This is the first gear on the motor that rolls a robot's forearm. Datum: the motor's mounting face. The shaft is 10 mm with a 3 mm key. It has a collar of 15 mm diameter that ends 8 mm out, and the shaft ends at 22.5 mm with an M4 thread in it. The mating gear has 76 teeth of module 1, runs 70 mm away, and its teeth lie from 12.5 to 22.5 mm out. The shaft passes through a 26 mm hole in a plate that is 10 mm thick. Torque peaks at about 1.9 N m in both directions, at up to 4,300 rpm. The gears run in grease in a closed room. We cannot grind tooth flanks. 100 a year.

A centre distance of 70 mm with 76 teeth on the mate leaves 64 teeth here, at module 1. The blank is turned from 16MnCr5, hobbed, broached for the key and case-hardened at the teeth. Only the bore is ground afterwards. The teeth are thinned by 0.06 mm for backlash.

At 1.9 N m the tooth force is 1.9 / 0.032, or about 60 N, so strength is no issue. Pitch speed is: at 4,300 rpm it is about 14 m/s, and unground flanks may be heard. That needs a test.

The teeth are 11 mm wide, from 12 to 23 mm out, and overlap the mate by 0.5 mm on each side. An 18 mm hub, 4 mm long, carries them clear of the plate. Its end is chamfered to 15 mm to match the collar. The gear stands 0.5 mm past the shaft's end, so a washer and the M4 screw clamp it tight.

The model, in CadQuery:

```python
"""J4 pinion."""

import math
import cadquery as cq

KEYS = {10: (3, 1.2, 1.4), 19: (6, 2.5, 2.8), 22: (6, 2.5, 2.8)}  # DIN 6885 by shaft: width, key and keyway above the shaft


def polar(radius, degrees):
    return radius * math.cos(math.radians(degrees)), radius * math.sin(math.radians(degrees))


J4_PINION = dict(module=1, teeth=64, width=11, bore=10, hub=18, hub_length=4)
BACKLASH = 0.06


def involute(module, teeth, backlash, steps=5):
    """Points (radius, angle from the tooth's middle) up one flank."""
    pitch = module * teeth / 2
    base, root, tip = pitch * math.cos(math.radians(20)), pitch - 1.25 * module, pitch + module
    roll = lambda r: math.tan(a := math.acos(min(base / r, 1))) - a
    half = (math.pi * module / 2 - backlash) / (2 * pitch) + roll(pitch)
    return [(r, math.degrees(half - roll(r))) for r in (root + (tip - root) * k / steps for k in range(steps + 1))]


def toothed(module, teeth, width, start):
    flank, step = involute(module, teeth, BACKLASH), 360 / teeth
    (root, foot), (tip, land) = flank[0], flank[-1]
    outline = cq.Workplane("XY", origin=(0, 0, start)).moveTo(*polar(root, -foot))
    for a in (k * step for k in range(teeth)):
        outline = (
            outline.spline([polar(r, a - b) for r, b in flank[1:]], includeCurrent=True)
            .threePointArc(polar(tip, a), polar(tip, a + land))
            .spline([polar(r, a + b) for r, b in flank[-2::-1]], includeCurrent=True)
            .threePointArc(polar(root, a + step / 2), polar(root, a + step - foot))
        )
    return outline.close().extrude(width)


def keyway(shaft, start, length):
    width, _, high = KEYS[shaft]
    return cq.Workplane("XY", origin=(0, 0, start)).box(shaft / 2 + high, width, length, centered=(False, True, False))


def keyed_gear(module, teeth, width, bore, hub, hub_length):
    """A keyed spur gear: its hub stands on z = 0, which lies 8 mm out from the motor's mounting face, and is chamfered to bear on the shaft's collar only."""
    top = hub_length + width
    return (
        cq.Workplane("XY")
        .circle(hub / 2)
        .extrude(hub_length)
        .faces("<Z")
        .edges()
        .chamfer(1.5)
        .union(toothed(module, teeth, width, hub_length))
        .cut(cq.Workplane("XY").circle(bore / 2).extrude(top))
        .edges(cq.selectors.RadiusNthSelector(0))
        .chamfer(0.3)
        .cut(keyway(bore, 0, top))
    )


result = keyed_gear(**J4_PINION)
```
